The four fingers of a toy robot's hand open and close together through 67° about a knuckle axis, grip accessories of up to 20 g, and must not come off at a 70 N pull. Measured from the middle of that axis, the hand offers an eye on each side from about 8.9 to 11 mm, with a 3.25 mm bore, 7.2 mm across outside and split along the axis so that it closes over whatever lies in it; between the eyes, where the back of the hand ends 1.5 mm above the axis, the palm 2.9 mm above it, and all below is open, there is room of 3.7 mm radius for the root, a rubber pad with a 2.6 mm tip presses with 8 N at 3.4 mm from the axis, and the thumb's tip, 1.8 mm across, lies 10.2 mm to the palm side and 5.1 mm up. Left and right hands use the same piece, which makes 400,000 a year.

Since the fingers move together, they are one moulding: four fingers 3.9 mm wide with 0.4 mm grooves between them, joined by a web. It is symmetrical about its middle, so it fits either hand.

A 3 mm bar runs across the knuckles and turns in the two eyes. At 70 N each side takes 35 N, about 1.5 mm from the finger's flank: 53 N·mm over 2.65 mm³ is 20 MPa, which ABS carries. Knobs of 6.8 mm outside the eyes stop the bar from shifting sideways and finish the knuckle.

The pad rubs on a half drum of 3.4 mm radius in the middle. With friction near 0.9 it holds 8 N × 0.9 × 3.4 mm = 24 mN·m, while 20 g at the fingertips, 16 mm out, asks for 3. The drum is cored on both sides against sink marks, which would change the grip.

The piece is injection moulded and parts through the bar and the fingertips, so it needs no side core.

The part in FreeCAD (millimetres):

```python
"""Fingers."""

import math
import FreeCAD as App
import Part
from FreeCAD import Vector

FINGER = [(3.3, 0, 0), (3.1, -4.8, 1.6), (-8, -5.2, 4), (-15.6, -3, 3), (-16.4, 0, 0), (-16, 2.6, 2), (-9, 1.6, 2), (-3.2, 1.4, 0.6), (-1.4, 3.2, 1), (1.4, 3.2, 1), (3.2, 1.4, 0.6)]
KNUCKLE_PIN_D, DRUM_R, FINGERS_HALF = 3, 3.4, 8.4


def tan(degrees):
    return math.tan(math.radians(degrees))


def frame(a, b, h):
    """Places a point of an outline: a and b run in its plane, h square to it."""
    return lambda u, v, w=0: a * u + b * v + h * w


X, Y, Z = Vector(1, 0, 0), Vector(0, 1, 0), Vector(0, 0, 1)
FRONT = frame(X, Z, Y)
FLAT = {s: frame(X, Y, Z * s) for s in (1, -1)}


def oblong(a0, a1, b0, b1, blend=0):
    return [(a0, b0, blend), (a1, b0, blend), (a1, b1, blend), (a0, b1, blend)]


def ring_of(points):
    return zip([points[-1], *points], points, [*points[1:], points[0]])


def inset(points, by):
    """The outline moved inward."""
    way = math.copysign(1, sum(p[0] * q[1] - q[0] * p[1] for _, p, q in ring_of(points)))
    out = []
    for o, p, q in ring_of(points):
        d = Vector(p[0] - o[0], p[1] - o[1], 0).normalize()
        e = Vector(q[0] - p[0], q[1] - p[1], 0).normalize()
        move = Z.cross(d + e) * (way * by / (1 + d.dot(e)))
        out.append((p[0] + move.x, p[1] + move.y, p[2] and max(p[2] - move.dot(e), 0.3 * p[2])))
    return out


def outline(points, at, h):
    """Straight sides with blended corners."""
    corners = []
    for o, p, q in ring_of(points):
        c = at(p[0], p[1], h)
        start, end = [c + (n - c) * min(p[2] / (n - c).Length, 0.47) for n in (at(o[0], o[1], h), at(q[0], q[1], h))]
        corners.append((start, c, end))
    edges = []
    for (_, corner, following), p in zip(ring_of(corners), points):
        if p[2]:
            curve = Part.BezierCurve()
            curve.setPoles(list(corner))
            edges.append(curve.toShape())
        edges.append(Part.LineSegment(corner[2], following[0]).toShape())
    return Part.Wire(edges)


def stepped(points, at, levels):
    """The outline drawn through levels of (height, inset)."""
    return Part.makeLoft([outline(inset(points, by), at, h) for h, by in levels], True, True)


def prism(points, at, h0, h1, draft):
    """The outline drawn from h0 to h1, narrowing by the draft. It has its given size at h0."""
    return stepped(points, at, [(h0, 0), (h1, abs(h1 - h0) * tan(draft))])


def rounded(o, p, q, r):
    """Start, middle and end of the arc of radius r in the corner p."""
    d, e = (o - p).normalize(), (q - p).normalize()
    half_angle = d.getAngle(e) / 2
    reach = r / math.tan(half_angle)
    middle = p + (d + e).normalize() * (r / math.sin(half_angle) - r)
    return p + d * reach, middle, p + e * reach


def make_pins():
    half = [(KNUCKLE_PIN_D / 2, 11.2), (3.4, 11.3), (3.1, 12.8), (0.9, 13.2), (0.7, 13.6), (0, 13.7)]
    points = [Vector(r, y, 0) for r, y in half] + [Vector(r, -y, 0) for r, y in reversed(half)]
    corners = [rounded(o, p, q, 1.6) if p.x == 3.1 else (p,) for o, p, q in ring_of(points)]
    edges = []
    for _, corner, following in ring_of(corners):
        if len(corner) == 3:
            edges.append(Part.Arc(*corner).toShape())
        edges.append(Part.LineSegment(corner[-1], following[0]).toShape())
    return Part.Face(Part.Wire(edges)).revolve(Vector(0, 0, 0), Y, 360)


def make_fingers():
    pitch = FINGERS_HALF / 2 + 0.1
    plans = [oblong(-18, 5, y - pitch / 2 + 0.2, y + pitch / 2 - 0.2) for y in (pitch * (k - 1.5) for k in range(4))]
    blanks = [stepped(plan, FLAT[s], [(0, 0), (depth - 1.8, 0.1), (depth - 0.6, 0.45), (depth + 0.3, 1.3)]) for plan in plans for s, depth in ((1, 3), (-1, 5))]
    web = prism(oblong(-15, 2, -FINGERS_HALF + 1, FINGERS_HALF - 1), FLAT[1], -2.4, 0.9, 0)
    fingers = web.multiFuse(blanks).removeSplitter()
    fingers = fingers.common(prism(FINGER, FRONT, -10, 10, 0))
    fingers = fingers.fuse(make_pins()).removeSplitter()
    # the friction pad's track, cored on both sides
    track = Part.makeCylinder(DRUM_R, 4.4, Vector(0, -2.2, 0), Y)
    track = track.common(Part.makeBox(20, 20, 10, Vector(-10, -10, 0)))
    fingers = fingers.fuse(track).removeSplitter()
    cores = [prism(oblong(-1.9, 1.9, y - 0.75, y + 0.75, 0.5), FLAT[1], 4, 0.3, 1) for y in (-2.4, 2.4)]
    for core in cores:
        fingers = fingers.cut(core)
    return fingers.removeSplitter()


result = make_fingers()
Part.show(result)
```
